- 200 a year, for the front of a sweeper's roller chamber.
- Clamps a rubber flap, 340 mm wide and 3 mm thick, against an upright steel face.
- Datum: the floor and the machine's centre plane.
- Steel face: from 78 mm up to a bend at 122 mm.
- Flap: its top edge is 105 mm up. It has to fold rearward under the steel's lower edge when a can passes.
- Threads in the steel face: M6, 95 mm up, at 70 and 145 mm each side of the centre.
- Load: 100 N at any point, from branches or a hand.
- Cans and stones strike it, and people reach in to clear string.

Rubber held only by screw heads tears at its holes, so a strip presses it along its whole width. It is 340 x 20 mm, as long as the flap, and ends level with the flap's top. Its lower edge lies 7 mm above the steel's, so it doesn't hinder the fold.

The widest gap between screws is 140 mm. There 100 N gives 3.5 N m, or 117 MPa in 3 mm S235. At the outer screws, 25 mm from the ends, the hole leaves 13.4 mm of width and the stress is 124 MPa. So 3 mm is enough.

It is laser-cut with four 6.6 mm holes and 3 mm corner radii. The edges are broken for the hands that reach in, and the strip is powder coated.

CAD program (build123d, mm):

```python
"""Front clamp strip."""

import math
from build123d import *

PLATE_T = 3
CLEAR = {3: 3.4, 4: 4.5, 5: 5.5, 6: 6.6, 8: 9, 10: 11}  # ISO 273 medium
GATE_W = 350
GATE_FLAP_L = GATE_W - 10
GATE_SCREW_X = (70, 145)
FLAP_T = 3
FLAP_SCREW_Z = (95, 85)
CLAMP_W = 20
FAR = 1500


def sin(a):
    return math.sin(math.radians(a))


def cos(a):
    return math.cos(math.radians(a))


def athwart(y):
    """The plane at y, with x and z as its axes; it looks forward."""
    return Plane.XZ.offset(-y)


def path(corners, closed=True):
    """Lines and tangent arcs through corners."""
    spots, ends, edges = [Vector(*c[:2]) for c in corners], [], []
    for k, (corner, p) in enumerate(zip(corners, spots)):
        if len(corner) < 3 or not corner[2]:
            ends.append((p, None, p))
            continue
        a, b = (spots[k - 1] - p).normalized(), (spots[(k + 1) % len(spots)] - p).normalized()
        half, r = a.get_angle(b) / 2, corner[2]
        ends.append((p + a * r * cos(half) / sin(half), p + (a + b).normalized() * (r / sin(half) - r), p + b * r * cos(half) / sin(half)))
    for k, (a, middle, b) in enumerate(ends):
        if middle is not None:
            edges.append(Edge.make_three_point_arc(a, middle, b))
        following = ends[(k + 1) % len(ends)][0]
        if (closed or k + 1 < len(ends)) and (following - b).length > 1e-6:
            edges.append(Edge.make_line(b, following))
    return edges


def outline(corners, plane=Plane.XY):
    return plane * Face(Wire(path(corners)))


def paired(half):
    """A symmetric outline from its half at positive u."""
    return [*half, *((-c[0], *c[1:]) for c in reversed(half))]


def oblong(w, h, r=0, u=0, v=0):
    return [(u + a * w / 2, v + b * h / 2, r) for a, b in ((-1, -1), (1, -1), (1, 1), (-1, 1))]


def drill(plane, spots, d, depth=FAR):
    """Holes square to the plane, depth to each side of it."""
    extrude([plane * Pos(*spot) * Face(Wire.make_circle(d / 2)) for spot in spots], depth, both=True, mode=Mode.SUBTRACT)


def slab(corners, plane, t, mode=Mode.ADD):
    extrude(outline(corners, plane), t, dir=plane.z_dir, mode=mode)


GATE_HOLES = paired([(x, FLAP_SCREW_Z[0]) for x in GATE_SCREW_X])
length = GATE_FLAP_L
holes = GATE_HOLES

with BuildPart() as strip:
    slab(oblong(length, CLAMP_W, 3, 0, FLAP_SCREW_Z[0]), athwart(-FLAP_T), PLATE_T)
    drill(athwart(0), holes, CLEAR[6])

result = strip.part
```
